- Joins a servo motor's front flange to its rear shield, holds the stator and sheds its heat.
- Datum: front face z = 0 on the shaft axis, z rearward, y up. Rear face at z = 181 mm.
- Each end takes a spigot 119.94 mm across and 6.5 mm long with an O-ring, M6 screws at (-37, 59) and every quarter turn, and a 4 mm dowel at (-57.5, 33).
- Stator stack: 120.09 mm across, z = 19.5 to 124.5, entered from the front. Keyways in its underside, 4.1 mm wide and 3.4 mm deep, end at z = 61.5 and 93.
- M8 mounting screws with 16 mm washers pass outside, on a 145 mm circle at 45°.
- Loads: 28 N m from the stator, 0.8 kN across the rear end. It warms by up to 70 K.
- Room: 145 mm square. IP65. 6,000 a year.

Screws, washers and bore ask for the same section all along, so this is a 6063-T6 extrusion, sawn and bored from both ends. The outline is 130 mm square. Each quarter has a lobe of 6 mm radius round its M6 thread and a flute that clears the M8 washer by about 0.3 mm. The flute leaves 4.2 mm of wall at the 120 mm bore.

That bore runs 100 mm from the front, so one cut takes both the flange's spigot and 80.5 mm of the stack, which is shrunk in by 0.09 mm. Behind it the bore is 120.2 mm, a gap for adhesive, and ends at z = 124.5 in a shoulder 1.1 mm high.

Aluminium outgrows the steel by 0.09 mm after about 65 K, so the shrink can let go. Two 4 mm pin holes in the underside, at z = 59 and 90.5, meet the keyways. Pins there see 28 / 0.06 = 470 N, or 19 MPa of shear. The holes go right through the wall, so the pins are pressed in with sealant to keep IP65.

The model, in FreeCAD:

```python
"""Main housing. STACK_Z and PIN_ZS count from the front flange's mounting face, 16 mm in front of z = 0."""

import math
import FreeCAD as App
import Part
from FreeCAD import Vector

FRAME = 130
TIE = (-37, 59)  # a tie screw, in the lobe beside each corner
TIE_THREAD = 6
TIE_TAPPED = 14
LOBE_R = 6
FLUTE_FOOT, LEDGE_IN, LEDGE_OUT = 47.8, (-50.5, 40.3), 38  # the flute behind each mounting hole clears an M8 washer, ISO 7089
FLUTE_R, LEDGE_R, EDGE_R = 6, 10, 4
COVER_SCREW = (-57.5, 33)  # in the ledge; the dowels stand here, in line with a screw of the motor's rear cover
DOWEL_D = 4
DOWEL_SEAT = 6
LEAD_IN = 0.5
PITCH = {3: 0.5, 4: 0.7, 5: 0.8, 6: 1, 10: 1.5}
DRILL_POINT = 90 - 118 / 2
FLANGE_T = 16
SPIGOT_D = 120
HOUSING_L = 181
HOUSING_BORE, REAR_SEAT_L = 118, 8  # the land between stator and rear spigot, as extruded
GRIP_L, BOND_D = 100, 120.2  # one bore takes flange and stack as far as the bar reaches; behind it the stack is bonded in a gap
STACK = 105
STACK_Z = 35.5
STATOR_PACKETS = 10
STATOR_D = 120
PIN_D = 4
PIN_L = 8
PIN_ANGLE = 270
PIN_PACKETS = (3, 6)
PIN_END_PLAY = 0.5


def turn(point, degrees):
    """The point turned about the shaft; a third value, a corner's radius, stays."""
    c, s = math.cos(math.radians(degrees)), math.sin(math.radians(degrees))
    return (point[0] * c - point[1] * s, point[0] * s + point[1] * c, *point[2:])


def polar(radius, degrees):
    return turn((radius, 0), degrees)


def around(point, count, start=0):
    return [turn(point, start + 360 * k / count) for k in range(count)]


def lean(depth, degrees):
    return depth * math.tan(math.radians(degrees))


def rounded(corners):
    """A face through corners (x, y, radius)."""
    arcs = []
    for k, (x, y, radius) in enumerate(corners):
        corner = Vector(x, y, 0)
        back = (Vector(*corners[k - 1][:2], 0) - corner).normalize()
        ahead = (Vector(*corners[(k + 1) % len(corners)][:2], 0) - corner).normalize()
        half = back.getAngle(ahead) / 2
        inward = (back + ahead).normalize()
        reach = radius / math.tan(half)
        arcs.append((corner + back * reach, corner + inward * (radius / math.sin(half) - radius), corner + ahead * reach))
    edges = []
    for k, (start, middle, end) in enumerate(arcs):
        edges.append(Part.Arc(start, middle, end).toShape())
        edges.append(Part.LineSegment(end, arcs[(k + 1) % len(arcs)][0]).toShape())
    return Part.Face(Part.Wire(edges))


def half_section(corners):
    """A face to revolve about z, through corners (diameter, z)."""
    points = [Vector(d / 2, 0, z) for d, z in corners]
    return Part.Face(Part.makePolygon(points + points[:1]))


def pilot_hole(d, depth, kind):
    """The drill's diameter and full depth for a blind hole that is "drilled", "tapped" or "reamed"."""
    if kind == "tapped":
        return d - PITCH[d], depth + 3 * PITCH[d]
    return (d - (0.2 if d < 13 else 0.5), depth + 1) if kind == "reamed" else (d, depth)


def blind_hole(d, depth, kind="drilled"):
    """A hole down from z = 0 that ends in the drill's point."""
    core, floor = pilot_hole(d, depth, kind)
    step = [(d, -depth), (core, -depth)] if core < d else []
    section = half_section([(0, 0), (d, 0), *step, (core, -floor), (0, -floor - lean(core / 2, DRILL_POINT))])
    return section.revolve(Vector(0, 0, 0), Vector(0, 0, 1), 360)


def facing_front(points, z):
    """Places for holes that are drilled from the front."""
    return [App.Placement(Vector(*p, z), App.Rotation(Vector(1, 0, 0), 180)) for p in points]


def facing_rear(points, z):
    return [App.Placement(Vector(*p, z), App.Rotation()) for p in points]


TIES = around(TIE, 4)
DOWEL = COVER_SCREW
PIN_ZS = [STACK_Z + (packet + 1) * STACK / STATOR_PACKETS - PIN_D / 2 - PIN_END_PLAY for packet in PIN_PACKETS]


def frame_corners():
    """The frame's outline: in each quarter a lobe round the tie screw, the flute and a ledge."""
    side = TIE[0] - LOBE_R
    quarter = [(side, FRAME / 2, LOBE_R), (side, FLUTE_FOOT, FLUTE_R), (*LEDGE_IN, LEDGE_R), (-FRAME / 2, LEDGE_OUT, EDGE_R)]
    return [turn(c, 90 * k) for k in range(4) for c in quarter]


STATOR_STOP = STACK_Z + STACK - FLANGE_T  # the shoulder on which the stack stops


def from_outside(z, radius):
    """The place of a stator pin, with its z pointing outward."""
    return App.Placement(Vector(*polar(radius, PIN_ANGLE), z), App.Rotation(Vector(0, 0, 1), Vector(*polar(1, PIN_ANGLE), 0)))


rear_seat = HOUSING_L - REAR_SEAT_L
bore = [(0, 0), (STATOR_D + 2 * LEAD_IN, 0), (STATOR_D, 2 * LEAD_IN), (STATOR_D, GRIP_L), (BOND_D, GRIP_L), (BOND_D, STATOR_STOP), (HOUSING_BORE, STATOR_STOP),
        (HOUSING_BORE, rear_seat), (SPIGOT_D, rear_seat), (SPIGOT_D, HOUSING_L - 2 * LEAD_IN), (SPIGOT_D + 2 * LEAD_IN, HOUSING_L), (0, HOUSING_L)]
housing = rounded(frame_corners()).extrude(Vector(0, 0, HOUSING_L))
housing = housing.cut(half_section(bore).revolve(Vector(0, 0, 0), Vector(0, 0, 1), 360))

tie_hole = blind_hole(TIE_THREAD, TIE_TAPPED, "tapped")
dowel_hole = blind_hole(DOWEL_D, DOWEL_SEAT, "reamed")
pin_hole = Part.makeCylinder(PIN_D / 2, PIN_L, Vector(0, 0, -PIN_L))
holes = [tie_hole.transformed(place.toMatrix()) for place in facing_front(TIES, 0) + facing_rear(TIES, HOUSING_L)]
holes += [dowel_hole.transformed(place.toMatrix()) for place in facing_front([DOWEL], 0) + facing_rear([DOWEL], HOUSING_L)]
holes += [pin_hole.transformed(from_outside(z - FLANGE_T, FRAME / 2).toMatrix()) for z in PIN_ZS]
housing = housing.cut(holes)

result = housing
Part.show(result)
```
